The rotor core of a ten-pole servo motor is a 35 mm stack of seventy sheets like this one, bonded together and onto the shaft.
- Shaft seat 21.95 across, with a sharp-edged keyway 3.1 wide whose floor is 10.1 from the axis. Retaining compound fills the gap.
- Ten magnets, 9.8 wide, 2.9 thick in the middle and flat underneath, with 0.3 chamfers along the two lower edges, glued on. Their round outsides lie at radius 20.3, under a tight glass bandage that must touch nothing else.
- The magnets must be evenly spaced without a jig.
- 2 Nm peak, 3,000 rpm.
- 350,000 sheets a year.

At 350,000 a year this is a job for a progressive die, in 0.5 mm M400-50A with self-bonding varnish.

The outline has ten flats, 17.4 mm from the axis, which puts the magnets' outsides at 20.3 mm. Between each two flats a small rib stands up and leaves 9.9 mm for a 9.8 mm magnet, so the ribs do the spacing. They end at radius 19.3, 1 mm short of the bandage. At the foot they are about 1.3 mm wide, still more than twice the sheet's thickness, which a punch can cut cleanly.

The bore is 22 mm, with 0.05 mm for compound. A tongue 3 mm wide reaches in to 10.2 mm from the axis, to run in the keyway. Fillets of 0.25 mm at its foot would overlap the keyway's sharp edges by about 0.08 mm on each side, and the core wouldn't go onto the shaft. So there is a round relief of 0.3 mm radius instead, centred on each corner between tongue and bore, which leaves the tongue 2.4 mm wide there. The tongue lines the sheets up, and at 2 Nm it would see about 190 N for the whole stack if the bond failed. Between bore and flats there are 6.4 mm of iron, and 6.2 mm at the reliefs, more than the 4.9 mm of half a magnet, whose flux has to turn there.

CAD program (build123d, mm):

```python
"""Rotor lamination."""

import math
from build123d import *

LAMINATION_T = 0.5
POLES, CORE_BORE, CORE_FLAT, CORE_RIB_R = 10, 22, 17.4, 19.3
KEY_W = 3
KEY_X = 10.2
KEY_RELIEF_R = 0.3  # clears the sharp edges of the shaft's keyway
MAGNET_W = 9.8
MAGNET_PLAY = 0.1


def turned(point, angle):
    c, s = math.cos(math.radians(angle)), math.sin(math.radians(angle))
    return point[0] * c - point[1] * s, point[0] * s + point[1] * c


def rotor_outline():
    """Ten flats for the magnets, with a locating rib between each two."""
    half = (MAGNET_W + MAGNET_PLAY) / 2
    rib = math.sqrt(CORE_RIB_R ** 2 - half ** 2)
    return [turned(point, 360 * k / POLES) for k in range(POLES) for point in ((rib, -half), (CORE_FLAT, -half), (CORE_FLAT, half), (rib, half))]


def core_bore():
    with BuildSketch() as s:
        Circle(CORE_BORE / 2)
        with Locations((KEY_X + 2, 0)):
            Rectangle(4, KEY_W, mode=Mode.SUBTRACT)
        fillet([v for v in s.vertices() if abs(v.X - KEY_X) < 0.01], LAMINATION_T / 2)
        foot = math.sqrt((CORE_BORE / 2) ** 2 - (KEY_W / 2) ** 2)
        with Locations((foot, KEY_W / 2), (foot, -KEY_W / 2)):  # a relief in each corner between tongue and bore
            Circle(KEY_RELIEF_R)
    return s.sketch


with BuildPart() as p:
    with BuildSketch() as s:
        Polygon(*rotor_outline(), align=None)
        fillet(s.vertices(), LAMINATION_T / 2)
        add(core_bore(), mode=Mode.SUBTRACT)
    extrude(amount=LAMINATION_T)

result = p.part
```
